Rear half of the starboard lamp on an underwater vehicle, 12 a year. It carries the lamp on a fixed stem, admits the cable and holds the bulb.

Origin: where stem and lamp axes cross. z runs along the beam, x toward the hull.
- Stem: 12 mm, along x, end at x = 7.5, shoulder of 14 mm diameter at x = 17. At x = 11.5 it has a notch 4.3 mm wide, with its flat floor 3 mm ahead of the stem's axis.
- The lamp tilts 30° each way on the stem, stops there, and is locked by hand tool.
- Front body: 32 mm outside, butts at z = 11. Bore 27 mm to z = 20, then M24 × 1.5 from z = 21. O-ring 24 × 2.
- Ceramic holder: 16 × 8 mm, base at z = 12, two M2 screws 12 mm apart.
- Cable gland from below: 7/16-20 UNF, 11 mm shank, 17 mm seat.
- 1.51 MPa outside; a 100 W bulb inside.

Stem, gland and holder all meet in a short length, so I turn the tail from solid 6061, which also carries the bulb's heat to the water. It is 37 mm across.

The front has a 26.94 mm land with the O-ring's groove, then the M24 × 1.5 thread. A 17 mm pocket sinks the holder to z = 12, and a 6 mm wireway joins it to the gland's hole at z = -5.

The stem's hole is blind, ending at x = 7.2, so the sea stays out of the wiring. An M4 set screw from behind locks the stem.

A 4 mm cross pin through the notch stops the swing. At z = 7.2 its edge meets the notch's edges at exactly 30°: 2 + 6 × cos 30°. The same pin keeps the lamp from sliding off. Its hole runs right through, so the pin can be driven out, and starts on a 5 mm spot face, because a drill would wander on the round flank.

CAD program (CadQuery, mm):

```python
"""Starboard lamp tail. PORT, AFT and UP only name x, y and z here: z runs along the beam, and y points up when the beam is level."""

import math
import cadquery as cq

PORT, AFT, UP = cq.Vector(1, 0, 0), cq.Vector(0, 1, 0), cq.Vector(0, 0, 1)
PRESS = 0.02
LAMP_TAIL_D = 37
LAMP_TAIL = (-17, 11)
GLASS_Z = 66
LAMP_SEAL = (24, 2)
STEM_D = 12
STEM_SEAT = 17
STEM_END = 7.5
STEM_NOTCH = 11.5
LAMP_PIN = (4, 24)
BULB, BULB_ROOM = (13, 50), 2.5  # a 100 W G6.35 capsule, over its pins; the room between its tip and the glass
LAMP_SWING, LAMP_ENTRY_Z, LAMP_ENTRY_Y = 30, -5, 16
PIN_SPOT_D = 5  # the stop pin's drill starts on this spot face, which is flush with the pin's end
UNF_7_16 = (11.11, 1.27)
COARSE = {2: 0.4, 2.5: 0.45, 3: 0.5, 4: 0.7, 5: 0.8, 6: 1, 8: 1.25}
GROOVE = {2: 2.7, 2.5: 3.4, 3.5: 4.7}  # O-ring groove's width by cord


def drill(origin, outward, d, deep, tap=0, thread=0, flat=False):
    """A hole's tool, going down from its place: d to the depth deep, tapped to the depth thread."""
    r, mouth = d / 2, (tap or d) / 2
    steps = [(mouth, -thread), (r, -thread)] if tap else []
    outline = [(0, 0.5), (mouth, 0.5), *steps, (r, -deep), (0, -deep - (0 if flat else 0.6 * r))]
    tool = cq.Workplane("XZ").polyline(outline).close().revolve(360, (0, 0, 0), (0, 1, 0))
    return tool.val().moved(cq.Plane(origin=origin, normal=outward).location)


def tapped(origin, outward, size, thread):
    d, pitch = size if isinstance(size, tuple) else (size, COARSE[size])
    return drill(origin, outward, round(d - pitch + 0.004, 2 if d < 3 else 1), thread + 1.6 * pitch, d, thread)


def disc(d, z0, z1, bore=0):
    base = cq.Workplane("XY", origin=(0, 0, z0)).circle(d / 2)
    if bore:
        base = base.circle(bore / 2)
    return base.extrude(z1 - z0)


def seal_groove(seal, z):
    """A groove from z upward, for an O-ring that sits on its floor."""
    bore, cord = seal
    return disc(bore + 2 * cord, z, z + GROOVE[cord], bore)


LAMP_JOINT = LAMP_TAIL[1]
LAMP_SEAT_D = 27
LAMP_SEAL_Z = LAMP_JOINT + 2.5
TAIL_THREAD = (24, 1.5, LAMP_JOINT + 11, LAMP_JOINT + 18)
BULB_PIN = 6.5
HOLDER, HOLDER_SCREWS = (16, 8), [(0, -6), (0, 6)]
HOLDER_Z = GLASS_Z - BULB_ROOM - BULB[1] + BULB_PIN - HOLDER[1]  # the floor of its pocket in the tail
NOTCH_FLOOR = 3
LAMP_STOP_Z = LAMP_PIN[0] / 2 + STEM_D / 2 * math.cos(math.acos(2 * NOTCH_FLOOR / STEM_D) - math.radians(LAMP_SWING))  # the notch's edges meet the pin

side = -1

r, land, (d, _, start, end) = LAMP_TAIL_D / 2, LAMP_SEAT_D / 2 - 0.03, TAIL_THREAD
tail = (
    cq.Workplane("XZ")
    .moveTo(0, LAMP_TAIL[0])
    .lineTo(r - 3, LAMP_TAIL[0])
    .tangentArcPoint((r, LAMP_TAIL[0] + 3), relative=False)
    .lineTo(r, LAMP_JOINT - 0.5)
    .lineTo(r - 0.5, LAMP_JOINT)
    .lineTo(land, LAMP_JOINT)
    .lineTo(land, start - 4)
    .lineTo(land - 0.5, start - 2.5)
    .lineTo(d / 2, start - 2.5)
    .lineTo(d / 2, end - 1)
    .lineTo(d / 2 - 1, end)
    .lineTo(0, end)
    .close()
    .revolve(360, (0, 0, 0), (0, 1, 0))
    .cut(seal_groove(LAMP_SEAL, LAMP_SEAL_Z))
    .cut(disc(d, start - 2.5, start, d - 2.4))  # thread relief
    .cut(disc(HOLDER[0] + 1, HOLDER_Z, end))
)

# The stem enters along x, the lead and the stop pin from below, and the set screw from behind.
below, floor = AFT * side, LAMP_PIN[1] / 2
holes = [
    drill((0, 0, HOLDER_Z), UP, 6, HOLDER_Z - LAMP_ENTRY_Z + 3),
    drill((r, 0, 0), PORT, STEM_D + 4, r - STEM_SEAT, flat=True),
    drill((STEM_SEAT, 0, 0), PORT, STEM_D + 0.1, STEM_SEAT - STEM_END + 0.3, flat=True),
    drill((0, side * r, LAMP_ENTRY_Z), below, 18, r - LAMP_ENTRY_Y, flat=True),
    tapped((0, side * LAMP_ENTRY_Y, LAMP_ENTRY_Z), below, UNF_7_16, 13),
    drill((STEM_NOTCH, side * r, LAMP_STOP_Z), below, PIN_SPOT_D, r - floor, flat=True),
    tapped((STEM_NOTCH, 0, LAMP_TAIL[0]), UP * -1, 4, -LAMP_TAIL[0] - 4),
    *[tapped((x, y, HOLDER_Z), UP, 2, 6) for x, y in HOLDER_SCREWS],
    drill((STEM_NOTCH, side * floor, LAMP_STOP_Z), below, LAMP_PIN[0] - PRESS, floor + r),  # right through, so that the pin can be driven out
]
for hole in holes:
    tail = tail.cut(hole)

result = tail
```
